- Carries current from a clamped wire to a circuit board, and is the anvil the wire is squeezed against.
- Datum: board face z = 0; screw axis x = y = 0.
- Wire below: its opening ends at z 5.0.
- Cage: 2.85 wide inside, 3.8 long, centred on the axis; when open its roof must come to rest at z 6.2.
- Screw: M2.5, tip bearing from above.
- Plastic body: slot 4.1 wide from y -4.2 forwards, open to the board, up to z 6.3. The contact is pushed in from there and must stay.
- Board: 1.6 thick, 1.8 mm hole at y -3.6, soldered.
- Loads: 800 N squeezed between screw and wire; 50 N screwdriver push towards the board.
- Surges to 5 kA, about 300 A²s.
- To +70 °C; 180,000 a year.

Brass conducts, solders and can be blanked and bent once in a progressive die; tin keeps it solderable.

The gap between wire and cage roof sets the thickness, 1.2 mm. The tongue is 4 mm long and 2.5 wide, which passes the cage with 0.17 mm at each side. The clamping force goes straight through it, but the screwdriver's push bends it as a cantilever. So the strip widens to 4 mm before the bend: 50 x 3.6 / (4 x 1.2² / 6) = 188 MPa, within half-hard brass.

The leg ends in a 2.4 mm wide foot that stands on the board and passes the push on. Below it a 1 mm wide tail goes through the hole and stands out 1.6 mm for solder. At 1.2 mm² it warms by only some 4 K in a 5 kA surge.

Barbs 0.15 mm proud at each side slope upwards, so the leg slides into its slot and bites when drawn back.

The part in OpenSCAD (millimetres):

```openscad
// Contact. The bend keeps the leg's full width to bear the screwdriver's push, and the foot passes it to the board.

$fn = 96;
eps = 0.01;

WIRE_Z = 2.2;
TRAVEL = 2.8;
CONTACT_T = 1.2;
CONTACT_R = 1;
TONGUE_W = 2.5;
TONGUE_L = 4;
LEG_Y = -(TONGUE_L + CONTACT_T) / 2 - CONTACT_R;
LEG_W = 4;
LEG_LOW = 1.2;
LEG_H = 3;
FOOT_W = 2.4;
TAIL_W = 1;
TAIL_L = 3.2;
BARB = 0.15;
BARB_Z = 2;
TONGUE_Z = WIRE_Z + TRAVEL;
LEG_SIDE = [
    [TAIL_W / 2 - 0.2, -TAIL_L], [TAIL_W / 2, 0.5 - TAIL_L], [TAIL_W / 2, 0],
    [FOOT_W / 2, 0], [LEG_W / 2, LEG_LOW],
    [LEG_W / 2, BARB_Z], [LEG_W / 2 + BARB, BARB_Z], [LEG_W / 2, LEG_H]
];
LEG_OUTLINE = concat(LEG_SIDE, [for (i = [len(LEG_SIDE) - 1 : -1 : 0]) [-LEG_SIDE[i].x, LEG_SIDE[i].y]]);

z = TONGUE_Z + CONTACT_T / 2;

// quarter arc about the bend's centre, from angle a0 to a1
function bend_arc(r, a0, a1, n = $fn / 4) = [
    for (i = [0 : n])
        let (a = a0 + (a1 - a0) * i / n)
        [-TONGUE_L / 2 + r * cos(a), TONGUE_Z - CONTACT_R + r * sin(a)]
];

// side view of the tongue, the bend and the top of the leg
module strip_profile() {
    polygon(concat(
        [[TONGUE_L / 2, z + CONTACT_T / 2]],
        bend_arc(CONTACT_R + CONTACT_T, 90, 180),
        [[LEG_Y - CONTACT_T / 2, LEG_H - eps], [LEG_Y + CONTACT_T / 2, LEG_H - eps]],
        bend_arc(CONTACT_R, 180, 90),
        [[TONGUE_L / 2, z - CONTACT_T / 2]]
    ));
}

module contact() {
    difference() {
        rotate([90, 0, 90])
            linear_extrude(LEG_W, center = true)
                strip_profile();
        // the tongue narrows to pass the cage
        for (side = [-1, 1])
            translate([side * (TONGUE_W + LEG_W) / 2 - LEG_W / 2, -TONGUE_L / 2, z - CONTACT_T])
                cube([LEG_W, TONGUE_L + eps, 2 * CONTACT_T]);
    }
    // barbs, foot and solder tail
    translate([0, LEG_Y, 0])
        rotate([90, 0, 0])
            linear_extrude(CONTACT_T, center = true)
                polygon(LEG_OUTLINE);
}

contact();
```
